The glass lid of a spin coater must come off, hinge and all, so that the bowl beneath can be lifted out for washing. This part joins the hinge to the deck. Datum: middle of the deck's rear face, at the level of its top.

- The deck is 14 mm thick. A notch 42.4 mm wide and 8 mm deep runs forward from its rear face; the lid's edge is 10.5 mm ahead.
- Two M5 threads in the rear face, at x ±36, 7.5 mm down. That face is flat to within 1.5 mm of the top.
- The hinge's flat leaf, 42 mm wide, lies 0.3 mm above the deck and ends flush with the rear face. Two countersunk M3 × 12 screws pass its 5 mm thickness at x ±13, 4.5 mm ahead.
- Behind the deck there is 12.5 mm of room, down to 1 mm below its underside.
- The hinge passes 1.5 N m in use, and 11 N m if someone forces the open lid.
- 300 a year; ordinary hand tools.

Two screws from behind have to release the lid and still hold 11 N m. The part is therefore a tongue that fills the notch, with a cross-bar behind it whose two ears are clamped on the deck's rear face. It is milled from aluminium 6061 and anodised black.

The tongue is 42 mm wide, 0.2 mm free on each side, so it finds its place when refitted. It is 8.3 mm high, which brings the hinge to its level and gives the M3 screws 7 mm of thread. Its front stays 2 mm clear of the glass.

The bar is 84 × 11.5 × 6 mm and ends 2.5 mm below the deck's top, so it bears only on the flat. At 3.5 N m the two M5 screws clamp with about 7 kN, and the joint starts to gap at about 7 kN × 2.7 mm = 19 N m.

The bar is weakest beside the tongue, where half the moment twists it: 5,500 / (0.24 × 11.5 × 6²) = 55 MPa of shear, about a third of the alloy's limit.

The model, in CadQuery:

```python
"""Hinge shoe. The origin lies on the bench under the spindle; the brief's datum is at (0, 118, 233), and -y is ahead."""

import cadquery as cq

CLEAR = {2: 2.4, 3: 3.4, 4: 4.5, 5: 5.5}
COVER_TOP = 218
DECK_D = 236
DECK_T = 14
DECK_GAP = 1
DECK_Z = COVER_TOP + DECK_GAP
DECK_TOP = DECK_Z + DECK_T
HINGE_W = 42
HINGE_PAD_T = 0.3
LEAF_Z = DECK_TOP + HINGE_PAD_T
HINGE_SHOE_SCREWS = [(i * 13, 113.5) for i in (-1, 1)]
SHOE_FRONT = 109.5
SHOE_Z = 225
EAR_W = 84
EAR_T = 6
EAR_H = 11.5
EAR_Z = DECK_Z
SHOE_SCREWS = [(i * 36, 225.5) for i in (-1, 1)]

# Carries the hinge in the deck's notch. Two M5 screws clamp its ears on bare metal; with them out, the lid lifts off and frees the bowl
ears = cq.Workplane("XY", origin=(0, DECK_D / 2, EAR_Z)).box(
    EAR_W, EAR_T, EAR_H, centered=(True, False, False)
)
shoe = (
    cq.Workplane("XY", origin=(0, SHOE_FRONT, SHOE_Z))
    .box(HINGE_W, DECK_D / 2 - SHOE_FRONT, LEAF_Z - SHOE_Z, centered=(True, False, False))
    .union(ears)
    .copyWorkplane(cq.Workplane("XY", origin=(0, 0, LEAF_Z)))
    .pushPoints(HINGE_SHOE_SCREWS)
    .hole(3, LEAF_Z - SHOE_Z)
    .copyWorkplane(cq.Workplane("XZ", origin=(0, DECK_D / 2, 0)))
    .pushPoints(SHOE_SCREWS)
    .hole(CLEAR[5], EAR_T)
)

result = shoe
```
